- Inner end of a removable drone wing panel. It seats the two M5 bolts that hold a rotor boom below and lock the panel in place.
- Positions are aft of the leading edge where the panel begins, and up from the flat underside.
- Bolts, upright: 55 and 240 aft. Each runs in an aluminium sleeve, 8 mm outside, from 0.5 below the underside to 16.5 up. Its 10 mm washer sits on top, and the tool comes from above.
- Spar tube: 35 mm, at 112 aft, 22.5 up, bonded in.
- Locating pin: 6 mm, at 254 aft, 12 up, bonded in.
- Cables: all of them pass this rib in the connector.
- Connector body: 57.4 × 10.6 mm, 18 deep, at 194 aft, 17 up.
- A 2 mm metal plate is bonded to the inboard face. Skins: 0.8 mm above, 1 mm below. Inside them a 0.8 mm strip lines the leading edge and ends 9.5 mm behind it. The rear spar begins 262 aft.
- Load: up to 153 N on each bolt. Ten a year.

Bores run both across this rib and upright through it, and upright bolts need depth that a flat plate doesn't have. Printing in nylon powder gives a block 16 mm thick with both sets of bores and no tooling.

Nylon creeps under a tight bolt, so each M5 clamps its sleeve. The rib only holds the sleeve, in an 8.3 mm bore, with a 10.5 mm bore above for washer and key. Pads 13 mm across reach through the bottom skin, 0.5 mm proud, so the boom's mount bears on them and not on the skin.

Elsewhere I hollow it right through to a 2 mm rim. What stays is a solid nose, a 14 mm column at the front bolt, a collar round the 35.3 mm spar bore, the wall round a 20 mm square cable way at 146 aft, and a solid tail for rear bolt and pin. The pocket between cable way and rear bolt is 75 mm long, so the connector passes through it. The cable way comes from the rib across the joint, which shares this program. Here it stays empty, as the connector takes every cable.

CAD program (FreeCAD, mm):

```python
"""Root rib. X runs aft and Y up; the brief's datum lies at x = 1000, y = 828. Z runs across the rib, from its middle."""

import math
import FreeCAD as App
import Part
from FreeCAD import Vector

SEAM = 0.09  # each skin stands back from a joint by half a glue line
BOND = 0.15  # glue line round frames, ribs and spigots, and the play on each side in a printed socket
BOLT_SLEEVE = 8  # they keep the wing's and booms' bolts from crushing nylon
FIT = 0.1  # on each side of a tab or tube in its slot
WING_Z, NOSE_R = 828, 10  # flat underside, and the radius that turns it up into the leading edge
SKIN_R = 11
TOP_WALL, BOTTOM_WALL = 0.8, 1.0
STRIP_T = 0.8
STRIP_REACH = 9.5
ROOT_Y = 530
PANEL_Y = 1640
WING_LE = 1000
PANEL_LE = 1092
BOX_X = 1272
ROOT_CAMBER, REAR_SPAR_Z = 42, 848  # camber, height at the rear spar
PANEL_CAMBER = 24
SPAR = (1112, 850.5)
SPAR_D = 35
CABLE_X = 1146
CABLE_Z = 848
CABLE_WAY = 20
REAR_SPAR = 10
JOINT_RIB = 16
BOLT_SEAT_Z, PAD_Z = 844.5, WING_Z - 0.5
PIN_AT = (1254, 840)
PIN_D = 6
INNER_BOLTS = (1055, 1240)
BOLT_Y = 14

HALF = JOINT_RIB / 2
STATION = ROOT_Y + BOLT_Y + HALF  # the rib's outboard face


def panel(x0, x1):
    """A block from x0 to x1, taller and thicker than the rib."""
    return Part.makeBox(x1 - x0, 2000, 2 * JOINT_RIB, Vector(x0, 0, -JOINT_RIB))


def disc(at, d):
    """A round bar across the rib, thicker than the rib."""
    return Part.makeCylinder(d / 2, 2 * JOINT_RIB, Vector(at[0], at[1], -JOINT_RIB))


def rod(x, y, d, length):
    """An upright bar in the middle of the rib."""
    return Part.makeCylinder(d / 2, length, Vector(x, y, 0), Vector(0, 1, 0))


LE_Z = WING_Z + NOSE_R
CHORDWISE = [(1 - math.cos(math.radians(a))) * 0.7 + 0.3 * (a / 90) ** 2 for a in range(0, 91, 5)]


def foil_curve(x0, x1, camber, end, depth=0):
    """One side of an aerofoil's fixed part: from the leading edge at x0 to the height end at x1, depth under the skin."""
    def at(u):
        return Vector(x0 + (x1 - x0) * u, 2.82 * camber * math.sqrt(u) * (1 - u) * (1 - u / 4) + end * u, 0)

    points = [(x0 + depth, 0)]
    for u in CHORDWISE[1:]:
        way = (at(u + 1e-5) - at(u - 1e-5)).normalize()
        p = at(u) + (Vector(way.y, -way.x, 0) * depth if u < 0.999 else Vector(0, -depth / way.x, 0))
        points.append((p.x, p.y))
    return points


def wing_row(y):
    """Leading edge and camber."""
    t = (y - ROOT_Y) / (PANEL_Y - ROOT_Y)
    return WING_LE + (PANEL_LE - WING_LE) * t, ROOT_CAMBER + (PANEL_CAMBER - ROOT_CAMBER) * t


LE, CAMBER = wing_row(STATION)
BACK = BOX_X - REAR_SPAR - FIT
PAD_D = 13
HEAD_HOLE = 10.5


def wing_room(inset, front, back):
    """The room inside the wing, less a glue line, from front to back and half as thick as the rib."""
    depth, floor = TOP_WALL + BOND + inset, WING_Z + BOTTOM_WALL + SEAM + inset
    top = [Vector(x, LE_Z + max(z, SEAM), 0)
           for x, z in foil_curve(LE, BOX_X - SEAM, CAMBER, REAR_SPAR_Z - LE_Z, depth)]
    top[0].x += BOTTOM_WALL - TOP_WALL
    x, r = top[0].x, top[0].y - floor + SKIN_R - NOSE_R

    skin = Part.BSplineCurve()
    skin.interpolate(Points=top, Parameters=[float(k) for k in range(len(top))])
    corner = Vector(top[-1].x, floor, 0)
    start = Vector(x + r, floor, 0)
    middle = Vector(x + r - r * math.sqrt(0.5), floor + r - r * math.sqrt(0.5), 0)
    wire = Part.Wire([
        skin.toShape(),
        Part.LineSegment(top[-1], corner).toShape(),
        Part.LineSegment(corner, start).toShape(),
        Part.Arc(start, middle, top[0]).toShape(),
    ])
    return Part.Face(wire).extrude(Vector(0, 0, HALF)).common(panel(front, back))


RIB_NOSE = STRIP_REACH + 0.5


def rib_outline():
    """A rib's nose backs the nose strip."""
    nose = wing_room(STRIP_T + BOND, LE, LE + RIB_NOSE + 1.5)
    return wing_room(0, LE + RIB_NOSE, BACK).fuse(nose).removeSplitter()


def cable_way():
    half = CABLE_WAY / 2
    way = Part.makeBox(CABLE_WAY, CABLE_WAY, 2 * JOINT_RIB, Vector(CABLE_X - half, CABLE_Z - half, -JOINT_RIB))
    return way.makeFillet(6, [e for e in way.Edges if e.BoundBox.ZLength > JOINT_RIB])


def pockets(rim):
    """What a printed rib can spare inside its rim, beside its bolts and the faces to keep."""
    keep = [panel(x - PAD_D / 2 - 0.5, x + PAD_D / 2 + 0.5) for x in INNER_BOLTS]
    keep += [
        disc(SPAR, SPAR_D + 5),
        panel(INNER_BOLTS[1], 2000),
        panel(SPAR[0], CABLE_X + CABLE_WAY / 2 + 2),
    ]
    return wing_room(rim, LE + RIB_NOSE + rim, BACK - rim).cut(keep)


def bolt_seats():
    """A rib's pads, which reach through the bottom skin, and its bores for each bolt's sleeve and head."""
    pads = [rod(x, PAD_Z, PAD_D, WING_Z + 2.5 - PAD_Z) for x in INNER_BOLTS]
    bores = [rod(x, z, bore, 100) for x in INNER_BOLTS
             for z, bore in ((PAD_Z, BOLT_SLEEVE + 2 * BOND), (BOLT_SEAT_Z, HEAD_HOLE))]
    return pads, bores


def make_root_rib():
    pads, bores = bolt_seats()
    half = rib_outline().cut(pockets(2))
    rib = half.fuse(half.translated(Vector(0, 0, -HALF))).removeSplitter()
    rib = rib.cut([disc(SPAR, SPAR_D + 2 * BOND), disc(PIN_AT, PIN_D + 2 * BOND), cable_way()])
    return rib.fuse(pads).cut(bores)


result = make_root_rib()
Part.show(result)
```
